Inner half of an oil-filled gear drop box on an off-road vehicle. Datum: output axis and split face; x right, y up, seen from the lid; sizes in mm.

- Axes: output (0, 0), input (0, 101.6), idler (57.16, 55.64).
- Bearing outer rings start 22.3 deep: 80×18 on input and output, 52×18 on the idler. Peak loads 23, 32 and 42 kN.
- Input seal 55×7; its journal ends 48 deep.
- Gear tip radii: input 40.6, output 47.2, idler 41. Teeth reach 21 deep.
- M12 bolts through to a backing plate: (±56, 119), (45, −56), (−54, −52).
- M12 lid bolts, 81 N m, at least 20 engaged: (98.5, −4.5), (−54, 56).
- 8 mm dowels: (91, −21), (−57, 80).
- Oil stands near the output axis, and is filled and drained from behind.
- Everything within 170 of the output axis.
- Up to 100 °C, mud, water.
- 4,800 a year, little tooling money.

Three bearing bores must stay in line under tens of kilonewtons, and there is no money for casting dies. I mill the case from 6061-T6 plate, 48 mm thick so that the seal ends flush with the back.

The pocket is 23 mm deep, 2 mm clear of the teeth, and at least 3.9 mm clear of the tips. Its hollow corners have radii of 44.5 mm or more, so a large cutter can clear it.

The 80 mm seats are bored 0.056 mm tight, and the rings drop in when the case is warm. The grip fades near 80 °C, so retaining compound backs it up. Each seat floor is relieved by 1 mm to touch only the outer ring. Two notches past each seat pass oil and take a puller.

The blind floors keep 6.7 mm, or 4.7 mm behind the notches. Lid threads are tapped 30 mm deep. Two M12 x 1.5 plug holes open into the pocket, one just above the output axis and one near its bottom.

The part in FreeCAD (millimetres):

```python
"""Case."""

import FreeCAD as App
import Part
from FreeCAD import Vector
from math import acos, atan2, cos, dist, pi, radians, sin, tan

DROP = 101.6
MODULE, PRESSURE_ANGLE = 4, 14.5
INPUT_TEETH, IDLER_TEETH, OUTPUT_TEETH = 17, 17, 20
INPUT_SHIFT, IDLER_SHIFT, OUTPUT_SHIFT = 0.65, 0.75, 0.8
FULLER = 0.35  # over the basic tooth thickness, from a long-addendum hob; the flanks stay as hobbed, with no gear grinder at hand
BACKLASH = 0.35  # at each mesh, set by the centre distance
GEAR_MID = -7  # from the split face of the case
HUB_WIDTH = 30  # over the shoulders
END_FLOAT = 0.3  # at each shoulder
EDGE = 1
BALL = (40, 80, 18)  # 6208-2RS
TAIL = (40, 80, 18, 49.5, 54)  # NJ208
ROLLER = (25, 52, 18, 31.5, 34.7)  # NJ2205
SEAL = (40, 55, 7)  # DIN 3760 AS
SEAT_TIGHT = 0.0007  # of the diameter, for aluminium: the outer rings are shrunk in and gripped up to 80 C, and retaining compound holds them beyond
DOWEL_TIGHT = 0.02
SEAL_FIT = 0.02
BALL_RELIEF_D, ROLLER_RELIEF_D, RELIEF_DEPTH = 70, 44, 1  # a seat's floor touches the outer ring only
NOTCH_D, NOTCH_OUT, NOTCH_DEPTH = 10, 4, 3  # two past each seat lead oil to the seal behind it and take a puller's claws
NOTCH_ANGLES = (120, 45, 90)  # input, output, idler: clear of where the teeth load each bearing
CASE_T = 48
CASE_POCKET = 23
TOP, BOTTOM, LEFT, RIGHT = 155, -78, -69, 115
CROWN_X, SHOULDER_Y = 21.5, 132
OUTLINE = [  # x, y, corner radius
    (LEFT, BOTTOM, 20), (46, BOTTOM, 8), (RIGHT, -11, 15), (RIGHT, 90, 8),
    (-LEFT, SHOULDER_Y, 20), (CROWN_X, TOP, 10), (-CROWN_X, TOP, 10), (LEFT, SHOULDER_Y, 10)]
INPUT_ROOM, IDLER_ROOM, OUTPUT_ROOM, SUMP_R = 44.5, 51.5, 57.5, 150  # radii of the gear pocket
WAIST_X, WAIST_R, CUSP_R = -42, 30, 11
RIM_CHAMFER = 0.8
BOLT_HOLE_D, TOP_BOLT_X, TOP_BOLT_Y, CALIPER_X = 13, 56, 119, -54
MOUNT_HOLES = [(TOP_BOLT_X, TOP_BOLT_Y), (-TOP_BOLT_X, TOP_BOLT_Y), (45, -56), (CALIPER_X, -52)]
LID_BOLTS = [(98.5, -4.5), (CALIPER_X, 56)]
DOWEL_D = 8
DOWEL_HOLE = 12
DOWELS = [(91, -21), (-57, 80)]
PLUGS = [(10, -49), (72, 8)]
BOLT_TAP = (12, 1.75, 30, 36)
PLUG_TAP = (12, 1.5, 14, CASE_T - CASE_POCKET + 1)


def polar(r, angle, about=(0, 0)):
    return about[0] + r * cos(angle), about[1] + r * sin(angle)


def heading(a, b):
    return atan2(b[1] - a[1], b[0] - a[0])


def meet(a, ra, b, rb):
    """The point ra from a and rb from b, to the right of the line from a to b."""
    d = dist(a, b)
    return polar(ra, heading(a, b) - acos((ra**2 + d**2 - rb**2) / (2 * ra * d)), a)


def involute(angle):
    return tan(angle) - angle


def from_idler(teeth, shift):
    """The centre distance at which a gear meshes with the idler, with backlash."""
    teeth, shift, a = teeth + IDLER_TEETH, shift + IDLER_SHIFT, radians(PRESSURE_ANGLE)
    working = a
    for _ in range(6):
        working -= (involute(working) - involute(a) - (2 * tan(a) * shift + (2 * FULLER + BACKLASH) / MODULE) / teeth) / tan(working) ** 2
    return MODULE * teeth / 2 * cos(a) / cos(working)


OUTPUT, INPUT = (0, 0), (0, DROP)
IDLER = meet(OUTPUT, from_idler(OUTPUT_TEETH, OUTPUT_SHIFT), INPUT, from_idler(INPUT_TEETH, INPUT_SHIFT))
BEARING_GAP = HUB_WIDTH / 2 + END_FLOAT  # middle of the gears to a bearing
CASE_BEARINGS = BEARING_GAP - GEAR_MID
DOWEL_PRESS = DOWEL_D - DOWEL_TIGHT
DOWEL_MOUTH = DOWEL_D + EDGE
LARGE_SEAT, SMALL_SEAT = (round(size[1] * (1 - SEAT_TIGHT), 3) for size in (BALL, ROLLER))
SEAL_BORE = SEAL[1] + SEAL_FIT
CASE_SEATS = [(INPUT, LARGE_SEAT, CASE_BEARINGS + BALL[2], BALL_RELIEF_D, SEAL_BORE),
              (OUTPUT, LARGE_SEAT, CASE_BEARINGS + TAIL[2], BALL_RELIEF_D, 0),
              (IDLER, SMALL_SEAT, CASE_BEARINGS + ROLLER[2], ROLLER_RELIEF_D, 0)]


def turned(profile):
    """A profile of (radius, z), revolved about Z."""
    points = [Vector(r, 0, z) for r, z in profile]
    face = Part.Face(Part.makePolygon(points + points[:1]))
    return face.revolve(Vector(0, 0, 0), Vector(0, 0, 1), 360)


def hole_cut(d, depth, mouth):
    """A drilled hole from Z = 0 down, with its countersink and the drill's point."""
    return turned([(0, 0), (mouth / 2, 0), (d / 2, (d - mouth) / 2), (d / 2, -depth), (0, -depth - d / 2 * tan(radians(20)))])


def tapped_cut(d, pitch, thread, depth):
    """The thread at its major diameter, and the tap drill beyond it."""
    drill = round(d - pitch, 1) / 2
    return turned([(0, 0), (d / 2 + pitch / 2, 0), (d / 2, -pitch / 2), (d / 2, -thread),
                   (drill, -thread), (drill, -depth), (0, -depth - drill * tan(radians(20)))])


def notches(axis, d, angle):
    return [polar((d - NOTCH_D) / 2 + NOTCH_OUT, radians(angle + turn), axis) for turn in (0, 180)]


def seat_cuts(seats, pocket, thickness):
    """Bearing seats with their lead-ins, reliefs, notches and seal bores."""
    cuts = []
    for (axis, d, depth, relief, seal), angle in zip(seats, NOTCH_ANGLES):
        floor = depth + RELIEF_DEPTH
        seat = [(d / 2 + RIM_CHAMFER, pocket), (d / 2, pocket + RIM_CHAMFER), (d / 2, depth), (relief / 2, depth), (relief / 2, floor)]
        if seal:
            seat += [(seal / 2, floor), (seal / 2, thickness - RIM_CHAMFER), (seal / 2 + RIM_CHAMFER, thickness)]
        bore = solid_of([(r, -z) for r, z in seat])
        bore = bore.rotated(Vector(0, 0, 0), Vector(0, 0, 1), angle)  # the seam falls in a notch
        cuts.append(bore.translated(Vector(*axis)))
        notch = solid_of([(NOTCH_D / 2, -z) for z in (pocket, depth + NOTCH_DEPTH)])
        cuts += [notch.translated(Vector(*p)) for p in notches(axis, d, angle)]
    return cuts


def upright(edge):
    return edge.BoundBox.ZLength > 1


def housing():
    points = [Vector(x, y, 0) for x, y, r in OUTLINE]
    body = Part.Face(Part.makePolygon(points + points[:1])).extrude(Vector(0, 0, -CASE_T))
    for x, y, r in OUTLINE:
        corner = Vector(x, y, -CASE_T / 2)
        edge = min(filter(upright, body.Edges), key=lambda e: e.CenterOfMass.distanceToPoint(corner))
        body = body.makeFillet(r, [edge])
    return body.makeChamfer(RIM_CHAMFER, [e for e in body.Edges if not upright(e)])


def arc(start, through, end):
    return Part.Arc(Vector(*start), Vector(*through), Vector(*end)).toShape()


def arc_about(centre, r, start, end):
    """The shorter arc from start to end."""
    middle = (start[0] + end[0]) / 2, (start[1] + end[1]) / 2
    return arc(start, polar(r, heading(centre, middle), centre), end)


def gear_pocket():
    """A lobe round each gear, and a sweep from output to idler that makes the sump."""
    sump = meet(IDLER, SUMP_R - IDLER_ROOM, OUTPUT, SUMP_R - OUTPUT_ROOM)
    low, high = (polar(SUMP_R, heading(sump, axis), sump) for axis in (OUTPUT, IDLER))
    cusp = meet(IDLER, IDLER_ROOM + CUSP_R, INPUT, INPUT_ROOM + CUSP_R)
    upper, lower = (polar(CUSP_R, heading(cusp, axis), cusp) for axis in (INPUT, IDLER))
    neck = polar(INPUT_ROOM, -acos(WAIST_X / INPUT_ROOM), INPUT)
    waist = polar(OUTPUT_ROOM, acos(WAIST_X / OUTPUT_ROOM))
    wire = Part.Wire([
        arc(upper, polar(INPUT_ROOM, pi / 2, INPUT), neck),
        Part.LineSegment(Vector(*neck), Vector(*waist)).toShape(),
        arc(waist, polar(OUTPUT_ROOM, pi), low),
        arc_about(sump, SUMP_R, low, high),
        arc(high, polar(IDLER_ROOM, 0, IDLER), lower),
        arc_about(cusp, CUSP_R, lower, upper),
    ])
    pocket = Part.Face(wire).extrude(Vector(0, 0, -CASE_POCKET))
    corners = [e for e in pocket.Edges if upright(e) and abs(e.CenterOfMass.x - WAIST_X) < 0.001]
    return pocket.makeFillet(WAIST_R, corners)


def solid_of(profile):
    """A profile filled to the axis."""
    return turned([(0, profile[0][1]), *profile, (0, profile[-1][1])])


case = housing().cut(gear_pocket())
for cutter in seat_cuts(CASE_SEATS, CASE_POCKET, CASE_T):
    case = case.cut(cutter)

mount_hole = solid_of([
    (BOLT_HOLE_D / 2 + RIM_CHAMFER, 0), (BOLT_HOLE_D / 2, -RIM_CHAMFER),
    (BOLT_HOLE_D / 2, RIM_CHAMFER - CASE_T), (BOLT_HOLE_D / 2 + RIM_CHAMFER, -CASE_T)])
lid_bolt = tapped_cut(*BOLT_TAP)
dowel = hole_cut(DOWEL_PRESS, DOWEL_HOLE + 1, DOWEL_MOUTH)
plug = tapped_cut(*PLUG_TAP).rotated(Vector(0, 0, 0), Vector(1, 0, 0), 180).translated(Vector(0, 0, -CASE_T))
for cutter, points in [(mount_hole, MOUNT_HOLES), (lid_bolt, LID_BOLTS), (dowel, DOWELS), (plug, PLUGS)]:
    for x, y in points:
        case = case.cut(cutter.translated(Vector(x, y, 0)))

result = case
Part.show(result)
```
